A sliding needle shuts off the paint in a spray gun. This seal keeps paint from following the needle backward.
- Needle: 4 mm, ground, moving 4 mm at every trigger.
- Housing, measured rearward from the front of the gland: 8 mm bore for 2 mm, then 10 mm bore. Ahead of it lies a 6.5 mm paint bore.
- An O-ring, 5.5 mm inside with 1.5 mm cord, sits in the 8 mm bore and is to press the seal onto the needle.
- A flat spacer with a 4.2 mm hole closes the pocket 3.2 mm behind the gland's front, with 0.2 mm of end play.
- Paint at up to 7 bar from the front, with ketone or ester thinners.
- Drag must stay low, as a light spring returns the needle.
- Quantity: 2,000 a year.

Low drag and resistance to any thinner lead to PTFE. It cannot be injection moulded like other plastics, so the piece is turned from rod.

It has a lip and a heel. The lip is 5.6 mm outside, which leaves 1.2 mm of radial room in the gland for the 1.5 mm cord, a 20% squeeze. That squeeze keeps the lip on the needle as the PTFE creeps and wears. The lip is smaller than the 6.5 mm paint bore, so paint pressure also reaches the O-ring.

Inside, the bore is 3.91 mm for the first 1.4 mm, which grips the needle. Behind that it widens to 4.2 mm to keep drag down. The heel is 9.8 mm across and 1.2 mm thick. It is held between the step in the pocket and the spacer, so the moving needle can carry the lip along by no more than the 0.2 mm of end play.

CAD program (CadQuery, mm):

```python
"""Needle packing."""

import cadquery as cq

EDGE = 0.3
NEEDLE_D = 4
PACKING_LENGTH = 3.2
PACKING_GRIP = 0.09
HEEL_D = 9.8
HEEL_BORE = 4.2
LIP_D = 5.6
LIP_LENGTH = 2
LIP_LAND = 1.4
PACKING_OUTSIDE = [(LIP_D - 2 * EDGE, 0), (LIP_D, EDGE), (LIP_D, LIP_LENGTH), (HEEL_D, LIP_LENGTH),
                   (HEEL_D, PACKING_LENGTH)]
PACKING_INSIDE = [(NEEDLE_D - PACKING_GRIP, 0), (NEEDLE_D - PACKING_GRIP, LIP_LAND), (HEEL_BORE, LIP_LENGTH),
                  (HEEL_BORE, PACKING_LENGTH - EDGE), (HEEL_BORE + 2 * EDGE, PACKING_LENGTH)]

packing = (
    cq.Workplane("XZ")
    .polyline([(d / 2, at) for d, at in PACKING_OUTSIDE + PACKING_INSIDE[::-1]])
    .close()
    .revolve(360, (0, 0, 0), (0, 1, 0))
)

result = packing
```
